A motor and some cable loops stand out of the open side of a robot's elbow casting. Cover them against iron dust and knocks.

Datum: the elbow axis and the casting's rim face; X forward, Z up, in mm. The rim is a polygon with corners at (108, -58), (108, 134), (-46, 134), (-134, -55), (-69, -144) and (68, -144), rounded at 30. Inside it a lip stands 17 out of the casting, set 4 in from the rim and leaning in by 5%. A sponge strip 2 thick lies on the rim face.

Three M5 threads enter the lip from outside, 10 from the rim face, at (104, 19), (28, 130) and (-85, -116). Round each of them a pad stands 1 out from the lip, 3 in from the rim, for the cover to bear on. The motor ends 48 out from the rim face and the loops reach 75. Fitters remove the cover to service the cables. It should match the yellow arm. Yearly need: 400.

A deep, light shell at 400 a year suits vacuum forming: one raised tool, and ABS sheet that is already yellow. An injection mould of this size would cost far more than these numbers repay.

The shell ends 94 mm out from the rim face and has a 3 mm wall, which leaves 16 mm over the cable loops. That wall is a mean, for the sheet thins as it is drawn. With 50 mm of free sheet round the tool, about 0.105 m² is stretched to 0.17 m², or 1.6 times, so the sheet must start 5 mm thick. The foot of the sides comes out thinnest. Its sides lean in by 5%, to release from the tool and to match the lip. From 56 mm outward they slope in more steeply to a smaller end face, with rounded creases so that the sheet is not drawn thin at a sharp edge.

The open edge follows the rim and stops 1.5 mm short of it, so the 2 mm sponge is squeezed all round. The skirt slides over the lip. Three 5.5 mm holes, square to the leaning sides, take the screws from outside, so the cover comes off without reaching inside.

The part in build123d (millimetres):

```python
"""Elbow cover. The elbow axis is the Y axis; the casting's rim face lies at Y = -88, and the cover points from it to -Y."""

import math
from build123d import *

CLEARANCE = {3: 3.4, 4: 4.5, 5: 5.5, 6: 6.6, 8: 9, 10: 11, 12: 13.5, 16: 18}
CUT = Mode.SUBTRACT


def spot(axis, w, u=0, v=0):
    return Vector({"X": (w, u, v), "Y": (u, w, v), "Z": (u, v, w)}[axis])


def polar(r, angle, centre=(0, 0)):
    return centre[0] + r * math.cos(math.radians(angle)), centre[1] + r * math.sin(math.radians(angle))


def bearing_of(a, b):
    return math.degrees(math.atan2(b[1] - a[1], b[0] - a[0]))


def corners(*points):
    """An outline from an anticlockwise polygon (u, v, radius), as circles (u, v, r); r is negative in a hollow corner."""
    circles = []
    for a, b, c in zip(points[-1:] + points[:-1], points, points[1:] + points[:1]):
        turn = (bearing_of(b, c) - bearing_of(a, b) + 180) % 360 - 180
        r = math.copysign(b[2], turn)
        circles.append((*polar(r / math.cos(math.radians(turn / 2)), bearing_of(a, b) + turn / 2 + 90, b), r))
    return circles


def inset(circles, by):
    return [(u, v, r - by) for u, v, r in circles]


def flank(a, b):
    """The outward direction of the straight that runs from circle a to circle b."""
    return bearing_of(a, b) - math.degrees(math.acos((a[2] - b[2]) / math.dist(a[:2], b[:2])))


def arcs(circles):
    """Start, middle and end of the arc that the outline makes on each of its circles."""
    found = []
    for a, b, c in zip(circles[-1:] + circles[:-1], circles, circles[1:] + circles[:1]):
        sweep_angle = (flank(b, c) - flank(a, b)) % math.copysign(360, b[2])
        found.append([polar(b[2], flank(a, b) + sweep_angle * t, b) for t in (0, 0.5, 1)])
    return found


def profile(axis, w, circles):
    bows = [[spot(axis, w, *p) for p in arc] for arc in arcs(circles)]
    return Face(Wire([edge for a, b in zip(bows, bows[1:] + bows[:1]) for edge in (Edge.make_three_point_arc(*a), Edge.make_line(a[2], b[0]))]))


def between(a, b, t):
    """The level that lies the share t of the way from level a to level b."""
    return a[0] + (b[0] - a[0]) * t, [tuple(p + (q - p) * t for p, q in zip(c, d)) for c, d in zip(a[1], b[1])]


def tapered(axis, *levels, mode=Mode.ADD):
    """A loft through levels (w, outline) or (w, outline, blend). A blend rounds the crease there over that length; at an end it rounds the edge."""
    runs = []
    for k, (w, circles, *blend) in enumerate(levels):
        here = (w, circles)
        if not blend or not blend[0]:
            runs.append([here])
            continue
        a, b = [between(here, levels[n], blend[0] / abs(levels[n][0] - w)) if 0 <= n < len(levels) else (w, inset(circles, blend[0])) for n in (k - 1, k + 1)]
        runs.append([a, between(here, between(a, b, 0.5), 0.56), b])
    wires = [[profile(axis, *step).outer_wire() for step in run] for run in runs]
    spans = [run for run in wires if len(run) > 1] + [[a[-1], b[0]] for a, b in zip(wires, wires[1:])]
    skin = [Face(wires[0][0]), *(face for span in spans for face in Shell.make_loft(span, len(span) == 2).faces()), Face(wires[-1][-1])]
    add(Solid(Shell(skin)), mode=mode)


COVER_WALL = 3
COVER_SLOPE = 0.05
COVER_GAP = 1.5
LIP_SCREW = 10
ELBOW_CHIN = -55
ELBOW_UNDER = -146
ELBOW_HALF = 88
ELBOW_COVER_RIM = corners((108, -58, 30), (108, 134, 30), (-46, 134, 30), (-134, ELBOW_CHIN, 30), (-69, ELBOW_UNDER + 2, 30), (68, ELBOW_UNDER + 2, 30))
ELBOW_COVER = (56, 94, inset(ELBOW_COVER_RIM, 19))
ELBOW_COVER_SCREWS = ((0, 0, 70), (1, 90, 50), (3, flank(*ELBOW_COVER_RIM[3:5]), 60))


def cover_body(rim, y, shape, wall=0, skirt=0, mode=Mode.ADD):
    """A motor cover that stands on its rim at y and points to -Y; with a wall, the room inside it."""
    crease, end, cap = shape
    tapered("Y", (y - COVER_GAP + skirt, inset(rim, wall + COVER_SLOPE * (COVER_GAP - skirt))), (y - crease + 0.2 * wall, inset(rim, wall + COVER_SLOPE * crease), 6),
            (y - end + wall, inset(cap, 0.65 * wall), 7 - 0.65 * wall), mode=mode)


def on_rim(rim, pick, inside):
    k, angle, along = pick
    return polar(along, angle + 90, polar(rim[k][2] - inside, angle, rim[k]))


def cover_screws(rim, y, picks):
    """The places of a motor cover's screws, on its outside and square to it."""
    return [Plane(spot("Y", y - LIP_SCREW, *on_rim(rim, pick, COVER_SLOPE * LIP_SCREW)), z_dir=spot("Y", -COVER_SLOPE, *polar(1, pick[1]))) for pick in picks]


def pierced(planes, d, depth):
    with Locations(planes):
        Cylinder(d / 2, 2 * depth, mode=CUT)


ELBOW_COVER_PLACES = cover_screws(ELBOW_COVER_RIM, -ELBOW_HALF, ELBOW_COVER_SCREWS)

with BuildPart() as piece:
    cover_body(ELBOW_COVER_RIM, -ELBOW_HALF, ELBOW_COVER)
    cover_body(ELBOW_COVER_RIM, -ELBOW_HALF, ELBOW_COVER, COVER_WALL, 1, CUT)
    pierced(ELBOW_COVER_PLACES, CLEARANCE[5], 5)

result = piece.part
```
